- See-through orange antenna on a robot's left ear. The child turns it, and it should stay where it is put.
- It also keeps the head shut: the ear's pin is split, one prong on each half of the head.
- Datum: the ear's axis; distances run outward from the head's middle.
- Ear: a 20 mm round stub up to 47 mm. From a shoulder at 42.2 mm inward it is 22 mm thick.
- Pin: 8.5 mm thick, from 47 to 57 mm, where barbs 0.6 mm high begin. A ridge on each prong, just before the barb, reaches a radius of 4.5 mm. The ridges point straight up and down, and one click holds the blade 32 degrees back from upright.
- Handled roughly and dropped from a table; no sharp tip.
- 150,000 of this hand a year.

This part is a clamp as well as an ornament: its bore holds two prongs together, under constant light pressure. Polycarbonate is clear and tough enough for that, and for a fall on the tip.

The bore is 8.4 mm, a touch under the pin, so nothing rattles. Its outer end lies at 56.9 mm, which leaves the barbs 0.1 mm to catch behind. Twenty flutes, 0.2 mm deep, take the ridges and give a click every 18 degrees. Further in, the hub opens to a socket that runs round the ear's stub with 0.25 to 0.33 mm of clearance, so a knock on the blade is borne by the wide stub and not only by the prongs.

The blade reaches 41 mm from the axis and is 5.2 mm thick. It is hollowed from the head's side to walls of about 1.4 mm, which avoids sink marks in the blade. Within a radius of 9 mm the socket's floor goes out to 51 mm, which leaves the hub's outer face just under 2 mm thick. A floor 1 mm nearer the head would leave about 3 mm, which is likely to sink or to hold voids that show. The hub's outer slope, carried on into the blade's hollow, would be an undercut of 0.05 mm for the core, so there the hub's wall leans 0.7 degrees the other way. The blade's outer edges are rounded. Small ribs round the hub give fingers a grip.

CAD program (CadQuery, mm):

```python
"""Left antenna. Drawn for the right ear, with x outward from the head's middle along the ear's axis, then mirrored: outward is -x. y is forward, z up, and the blade is drawn upright."""

import math
import cadquery as cq

DRAFT = 0.7  # degrees, on pads and rods that are given no other
PLAY = 0.2  # running clearance between mouldings
FLUTES = 20
ANTENNA_ANGLE = 32  # back from upright
EAR_R = 10
EAR_PIN_D = 8.4
EAR_PIN_X = 57
EAR_FLUTE = 0.2
ANTENNA_HOLLOW_X = 49
ANTENNA_FLOOR_R, ANTENNA_FLOOR_X = 9, 51  # the socket's floor, just under 2 mm behind the hub's outer face
ANTENNA_R, ANTENNA_X, BLADE_W = 12, 42.4, 5.2
BLADE = [(6, 7), (2, 38.5, 1.2), (-2.5, 41, 1.5), (-6.8, 37, 2), (-4.8, 21, 25), (-7.5, 5)]
SIDE = "YZ"


def outline(workplane, corners, grow=0.0):
    """A closed wire through counterclockwise corners (u, v) or (u, v, radius), grown outward. The first corner is sharp."""
    points = [cq.Vector(c[0], c[1]) for c in corners]
    ways = [(q - p).normalized() for p, q in zip(points, points[1:] + points[:1])]
    for k, corner in enumerate(corners):
        a, b = ways[k - 1], ways[k]
        bend = math.atan2(a.cross(b).z, a.dot(b))
        tip = points[k] + cq.Vector(a.y + b.y, -a.x - b.x) * (grow / (1 + a.dot(b)))
        if k == 0:
            workplane = workplane.moveTo(tip.x, tip.y)
        elif len(corner) > 2:
            radius = max(corner[2] + grow * math.copysign(1, bend), 0.2)
            cut = radius * math.tan(abs(bend) / 2)
            start, end = tip - a * cut, tip + b * cut
            middle = tip + (b - a).normalized() * (cut * math.tan(abs(bend) / 4))
            workplane = workplane.lineTo(start.x, start.y).threePointArc((middle.x, middle.y), (end.x, end.y))
        else:
            workplane = workplane.lineTo(tip.x, tip.y)
    return workplane.close()


def polar(radius, angle):
    return radius * math.cos(math.radians(angle)), radius * math.sin(math.radians(angle))


def pad(corners, start, end, grow=0.0, draft=DRAFT):
    """An outline drawn from start to end, narrowing by the draft (widening, if that is negative)."""
    levels = [(start, grow), (end, grow - abs(end - start) * math.tan(math.radians(draft)))]
    wires = [outline(cq.Workplane(SIDE, origin=(x, 0, 0)), corners, g).val() for x, g in levels]
    return cq.Workplane(obj=cq.Solid.makeLoft(wires, True))


def turned(profile):
    """A profile of (radius, height) turned about the ear's axis."""
    plane = cq.Plane(origin=(0, 0, 0), xDir=(0, 1, 0), normal=(0, 0, -1))
    return outline(cq.Workplane(plane), profile).revolve(360, (0, 0, 0), (0, 1, 0))


def rod(diameter, start, end, draft=DRAFT):
    """A round pin or hole of that diameter at start, narrowing toward end (widening, if the draft is negative)."""
    tip = diameter / 2 - abs(end - start) * math.tan(math.radians(draft))
    return turned([(0, start), (diameter / 2, start), (tip, end), (0, end)])


def flutes(diameter, start, end, phase, deep, count=FLUTES):
    """The grooves round a bore in which the ridges seat. They widen from start to end; one lies at that phase."""
    root = diameter / 2 + deep
    between = root / sum(polar(1, 180 / count)) - 0.02  # where flanks at 45 degrees meet
    return pad([polar(between if k % 2 else root, phase + 180 * k / count) for k in range(2 * count)], start, end, draft=-DRAFT)


ANTENNA_HUB_X = ANTENNA_HOLLOW_X + 2.2


def make_right_antenna():
    r, end = EAR_PIN_D / 2, EAR_PIN_X - 0.1
    blade = pad(BLADE, ANTENNA_X, ANTENNA_X + BLADE_W).faces(">X").edges().fillet(0.8)
    # round the hub, the hollow narrows toward its floor
    hollow = pad(BLADE, ANTENNA_X - 1, ANTENNA_X + BLADE_W - 1.5, -1.4).cut(
        rod(2 * ANTENNA_R + 0.3, ANTENNA_X - 2, ANTENNA_X + BLADE_W, draft=-DRAFT)
    )
    hub = turned([
        (0, ANTENNA_X),
        (ANTENNA_R + 0.1, ANTENNA_X),
        (ANTENNA_R, ANTENNA_HUB_X - 0.8, 1),
        (9.6, ANTENNA_HUB_X + 1.6),
        (6.6, ANTENNA_HUB_X + 1.8),
        (6.2, end, 0.6),
        (0, end),
    ])
    # grip ribs
    ribs = (
        cq.Workplane(SIDE, origin=(ANTENNA_X, 0, 0))
        .polarArray(ANTENNA_R - 0.2, 135, 270, 19)
        .circle(1.4 / 2)
        .extrude(3)
    )
    socket = turned([
        (0, ANTENNA_X - 1),
        (EAR_R + 0.35, ANTENNA_X - 1),
        (EAR_R + PLAY, ANTENNA_HOLLOW_X + PLAY),
        (ANTENNA_FLOOR_R, ANTENNA_FLOOR_X),
        (r + 1.6, ANTENNA_FLOOR_X),
        (r + 0.1, ANTENNA_HOLLOW_X + 2.6),
        (r, end - 2.5),
        (r, end + 1),
        (0, end + 1),
    ])
    grooves = flutes(EAR_PIN_D, end + 0.5, ANTENNA_HOLLOW_X, phase=90 - ANTENNA_ANGLE, deep=EAR_FLUTE)
    return blade.cut(hollow).union(hub).union(ribs).cut(socket).cut(grooves)


part = make_right_antenna()

result = part.mirror("YZ")
```
